A thin upright mast carries a distance sensor at the front of a small indoor rover, and this foot spreads its load on the flat deck. The mast is 2.5 mm thick and 21 mm wide, and ends in two tabs, 4.6 mm wide and 3.5 mm long, at 11.6 mm centres; an M3 screw midway between them, the datum, pulls mast and foot down with 50 N. Centred under the screw, the deck has a servo opening, 23.4 mm across the rover and 12.7 mm along it. A 2.5 mm key fills it flush, and has slots for the ends of the tabs, which reach 1 mm below a 2.5 mm foot. When the rover drives into something, the mast may be pushed rearward with 10 N, 39 mm above the foot. Later the foot is to ride on a servo's horn instead, with a 7 mm hub 13 mm behind the datum and horn screws about 20 mm apart. 2,000 a year.

The push comes from the front, so the foot needs a long heel. I let it reach 19 mm behind the screw and only 5 mm ahead. The moment of 10 x 41.5 = 415 N mm then needs 415 / 19 = 22 N of hold-down at the screw, which gives 50 N. A forward push would tip it at about 6 N, which I accept.

It is laser-cut from 2.5 mm acrylic, the mast's own thickness, and is 35 mm wide. At the tab slots 21.6 mm of that width is left, and the heel's reaction bends it with about 17 MPa, a quarter of what acrylic bears.

The tab slots have 0.35 mm of play. For the servo there is a 7.2 mm hole for the hub and two slots, 6.6 x 3.5 mm, which take screws at different spacings along the horn.

CAD program (build123d, mm):

```python
"""Mast foot."""

from build123d import *

M3_CLEAR = 3.5
MAST_T = 2.5
TAB_W = 4.6
TAB_PITCH = 11.6
TAB_PLAY = 0.35
FOOT_W, FOOT_L, FOOT_FRONT, FOOT_CORNER = 35, 24, 5, 2
HORN_Y, HORN_D, HORN_SLOT, HORN_PITCH = 13, 7.2, (6.6, 3.5), 20  # for a servo's horn


def tab_slots():
    with BuildSketch(mode=Mode.PRIVATE) as slots:
        with GridLocations(TAB_PITCH, 0, 2, 1):
            Rectangle(TAB_W + TAB_PLAY, MAST_T + TAB_PLAY)
    return slots.sketch


with BuildPart() as foot:
    with BuildSketch():
        with Locations((0, FOOT_L / 2 - FOOT_FRONT)):
            RectangleRounded(FOOT_W, FOOT_L, FOOT_CORNER)
        Circle(M3_CLEAR / 2, mode=Mode.SUBTRACT)
        add(tab_slots(), mode=Mode.SUBTRACT)
        with Locations((0, HORN_Y)):
            Circle(HORN_D / 2, mode=Mode.SUBTRACT)
            with GridLocations(HORN_PITCH, 0, 2, 1):
                SlotOverall(*HORN_SLOT, mode=Mode.SUBTRACT)
    extrude(amount=MAST_T)

result = foot.part
```
